The drive of a transfer switch, built 3,000 times a year, needs one part that carries two shaft ends, lines up a stop bracket and completes the solenoid's magnetic circuit beneath its 50 × 3 mm yoke, whose feet span y = 51 to 145 mm, the front one only 24 mm wide. From a datum on the base's flat top, in the solenoid's mid-plane under the contact shaft, that shaft's 15 mm bush lies at y = 0, z = 37 and the crank weight's 9 mm bush at y = 24, z = 58, between a fork at x = 10.8 and a flywheel at x = 15.7. The base has M6 threads at (x, y) = (−9, −10), (−16.5, 58) and (−17, 139), and M5 threads at (19, 59), (16, 138) and, for an earth wire, (−42, 107); the bracket, struck with an estimated 13 kN, stands over the first two M6 threads with 5 mm dowels at (−9, 34) and (−5, 60). An arc chute's screw at (34.4, 100) needs 12 mm round its axis clear of the part.

Bearings, dowels and magnetic path all have to keep their places relative to each other, so one piece of 3 mm steel does all three jobs. At 3,000 a year it is laser cut and bent, which needs no blanking die.

The floor lies flat on the base. Under the coil it is at least 46 mm wide, which gives 46 × 3 = 138 mm² of steel beside the yoke's 150 mm². The yoke's front foot lets in only what 24 × 3 = 72 mm² can carry, so that foot, and not the floor, is the neck of this lower path.

A cheek rises between fork and flywheel, from x = 11 to 14 mm. Bending would shift its two bush seats, so they are reamed afterwards in one jig. A 3 mm relief parts the cheek's bend from the wider floor behind it, which would otherwise be dragged up with it.

The dowel holes are 4.98 mm, a press fit, and are reamed through frame and stop bracket together; the two stay a pair. The dowels keep the blows from shifting the bracket on its bolts. An ear 13 mm wide reaches out to the earth wire's screw. The finish is zinc.

The model, in build123d:

```python
"""Frame. Floor of the operator, with the cheek that carries both shafts. It closes the yoke's magnetic circuit. The brief's datum lies at (-114, 0, 57)."""

from math import atan2, cos, degrees, radians, sin
from build123d import *

PLATE = 3
END_PLAY = 0.5
DOWEL_PRESS = 0.02
CLEAR = {3: 3.4, 4: 4.5, 5: 5.5, 6: 6.6, 8: 8.4}


def polar(radius, angle, centre=(0, 0)):
    return centre[0] + radius * cos(radians(angle)), centre[1] + radius * sin(radians(angle))


def heading(start, end):
    return degrees(atan2(end[1] - start[1], end[0] - start[0]))


SHAFT_Z = 94
BASE_TOP = 57
EAR_Y = 100
CRANK = (24, 115)
WEIGHT_X, WEIGHT_W = -131.5, 19
DRIVE_PLATE_X, DRIVE_PLATE_T = WEIGHT_X + WEIGHT_W, 5
WEIGHT_TIP_D = 6
FORK_T = 4
FORK_X = DRIVE_PLATE_X + DRIVE_PLATE_T + END_PLAY / 2
FRAME_X, FRAME_Y, FRAME_STEP = (-138, -89), (-18, 146), (48, 51)
FRAME_BAY = (12, 3)  # radius and depth; it keeps the frame away from a chute's screw
CHEEK_X, CHEEK_R = FORK_X + FORK_T + END_PLAY / 2, 19
CHEEK_OUTLINE = [(FRAME_Y[0], BASE_TOP), (FRAME_STEP[0], BASE_TOP), (FRAME_STEP[0], 75), polar(CHEEK_R, 5, CRANK), polar(CHEEK_R, 135, CRANK), (FRAME_Y[0], 100)]
BRACKET_BOLTS = [(-123, -10), (-130.5, 58)]
BRACKET_DOWELS, BRACKET_DOWEL = [(-123, 34), (-119, 60)], (5, 10)  # they line up the weight's bushes, and take the stops' blows off the bolts
EARTH_AT, EARTH_EAR = (-156, 107), 13  # the stud for the controller's earth wire
STRAP_AT = (-131, 139)
FORK_BUSH = (11, 15, 19, 1.5)
TIP_BUSH = (WEIGHT_TIP_D, 9, 12, 1)
YOKE_TOP = 147
YOKE_BOLTS = [(-95, 59), (-98, 138)]
CUT = Mode.SUBTRACT


def level(z):
    return Plane.XY.offset(z)


def side(x):
    """Sketch in (y, z); it extrudes toward +x."""
    return Plane.YZ.offset(x)


def front(y):
    """Sketch in (x, z); it extrudes toward -y."""
    return Plane.XZ.offset(-y)


def span(pair):
    return pair[1] - pair[0]


def profile(points, radius=0, mode=Mode.ADD):
    """Sketch a polygon with round corners; a point's third number is its own radius."""
    with BuildSketch(mode=Mode.PRIVATE) as sketch:
        Polygon(*(p[:2] for p in points), align=None)
        for point in points:
            if corner := point[2] if len(point) > 2 else radius:
                fillet(sketch.vertices().sort_by_distance((*point[:2], 0))[0], corner)
    add(sketch.sketch, mode=mode)


def strip(path, thickness, radius):
    """Sketch the edge of a bent strip along its middle line, with that inside radius."""
    ways = [heading(a, b) for a, b in zip(path, path[1:])]
    left, right = [], []
    for point, before, after in zip(path, [ways[0], *ways], [*ways, ways[-1]]):
        bend = (after - before + 180) % 360 - 180
        reach = thickness / 2 / cos(radians(bend / 2))
        radii = (0, 0) if not bend else (radius, radius + thickness) if bend > 0 else (radius + thickness, radius)
        left.append((*polar(reach, before + bend / 2 + 90, point), radii[0]))
        right.append((*polar(reach, before + bend / 2 - 90, point), radii[1]))
    profile(left + right[::-1])


def circles(points, diameter, mode=Mode.ADD):
    with Locations(*points):
        Circle(diameter / 2, mode=mode)


def drafted_prism(face, length, angle):
    way = face.normal_at() * length
    prism = Solid.extrude(face, way)
    walls = [wall for wall in prism.faces() if abs(wall.normal_at().dot(way)) < 1e-6]
    return prism.draft(walls, Plane(face.center(), z_dir=way), angle)


def rounds(plane, points, diameter, length, mode=Mode.ADD, taper=0, both=False):
    """Bosses, or with CUT holes, from a plane."""
    with BuildSketch(plane, mode=Mode.PRIVATE) as sketch:
        circles(points, diameter)
    if taper:
        add([drafted_prism(face, length, taper) for face in sketch.sketch.faces()], mode=mode)
    else:
        extrude(sketch.sketch, length, both=both, mode=mode)


mid, wall, relief = BASE_TOP + PLATE / 2, CHEEK_X + PLATE / 2, CHEEK_X - 2 * PLATE
with BuildPart() as frame:
    with BuildSketch(front(FRAME_STEP[0])):
        strip([(FRAME_X[0], mid), (wall, mid), (wall, YOKE_TOP)], PLATE, PLATE)
    extrude(amount=FRAME_STEP[0] - FRAME_Y[0])
    with BuildSketch(side(FRAME_X[0])):
        profile(CHEEK_OUTLINE)
        circles([CRANK], 2 * CHEEK_R)
        circles([CRANK], TIP_BUSH[1], CUT)
        circles([(0, SHAFT_Z)], FORK_BUSH[1], CUT)
    extrude(amount=span(FRAME_X), mode=Mode.INTERSECT)
    with BuildSketch(level(BASE_TOP)):
        profile([(FRAME_X[0], FRAME_STEP[0]), (relief, FRAME_STEP[0]), (relief, FRAME_STEP[1]), (FRAME_X[1], FRAME_STEP[1], 2), (FRAME_X[1], FRAME_Y[1], 2), (FRAME_X[0], FRAME_Y[1], 2)])
        circles([(FRAME_X[1] + FRAME_BAY[0] - FRAME_BAY[1], EAR_Y)], 2 * FRAME_BAY[0], CUT)
        SlotCenterPoint((FRAME_X[0], EARTH_AT[1]), EARTH_AT, EARTH_EAR)
    extrude(amount=PLATE)
    rounds(level(BASE_TOP), [*BRACKET_BOLTS, STRAP_AT], CLEAR[6], PLATE, CUT)
    rounds(level(BASE_TOP), BRACKET_DOWELS, BRACKET_DOWEL[0] - DOWEL_PRESS, PLATE, CUT)
    rounds(level(BASE_TOP), [*YOKE_BOLTS, EARTH_AT], CLEAR[5], PLATE, CUT)

result = frame.part
```
